- Carries a hand lever's front arm on a stainless feed tube, 65 × 2.5, inside a vegetable hopper.
- Datum: the tube's front line where it meets a thin shield round the tube; forward and up positive, mm.
- The arm is aluminium. Its 6.2 mm wide slit comes up from below, with its floor, the upper end, at 120.5. The arm's heel reaches 31.5 forward and down to 95.5.
- The arm has 6.6 mm holes for countersunk M6 × 20 screws at 6.5 and 21.5 forward, both 107.5 up. They enter from one side of the arm and end 6 mm short of the other.
- Load: 150 N down on the arm, 197.5 forward.
- Juice and daily washing.
- 1,500 a year.

The load tips the arm with 150 N × 197.5 mm = 30 N·m at the tube. The tube's wall is only 2.5 mm, so the lug must spread that over a long seam.

It is a 6 mm plate of 304, laser cut and welded to the tube along 95 mm, from the shield to just under the arm's heel. Above that the arm lies against both plate and tube, and a bead would keep it from seating, so the last 25 mm stays unwelded. At its ends the seam takes 6 × 30,000 / 95² = 20 N/mm, or 8 MPa in a 2.5 mm throat. The plate tapers from 120.5 mm at the tube to 25 mm at its front end, where the arm needs no more. The sloping lower edge also sheds food. Even across the front screw hole the plate stays under 10 MPa.

Its top edge bears on the slit's floor, so the screws don't take the bending alone. They thread straight into the plate, as they end inside the arm and can't reach a nut; 6 mm gives six turns of M6. The holes are drilled and tapped after cutting, within 0.1 mm of the bearing edges, so that edge and screws seat together.

The model, in CadQuery:

```python
"""Front lug. Its top edge bears on the floor of the arm's slit.

Drawn from the machine's origin: the brief's datum is at x = 15.5, y = 139.5, forward is -x and up is +y.
"""

import cadquery as cq

TUBE_X = 48
TUBE_D = 65
TONGUE = 6
SHIELD_T = 1.5
SHIELD_Z = 138
HEEL_X = -16
HEEL_LOW = 235
HEEL_SLOT = 260
FRONT_SCREWS = [(-6, 247), (9, 247)]

tube, foot = TUBE_X - TUBE_D / 2, SHIELD_Z + SHIELD_T

result = (
    cq.Workplane("XY")
    .polyline([(tube - 5, foot), (tube, foot), (tube, HEEL_SLOT), (HEEL_X, HEEL_SLOT), (HEEL_X, HEEL_LOW)])
    .close()
    .pushPoints(FRONT_SCREWS)
    .circle(3)
    .extrude(TONGUE)
)
```
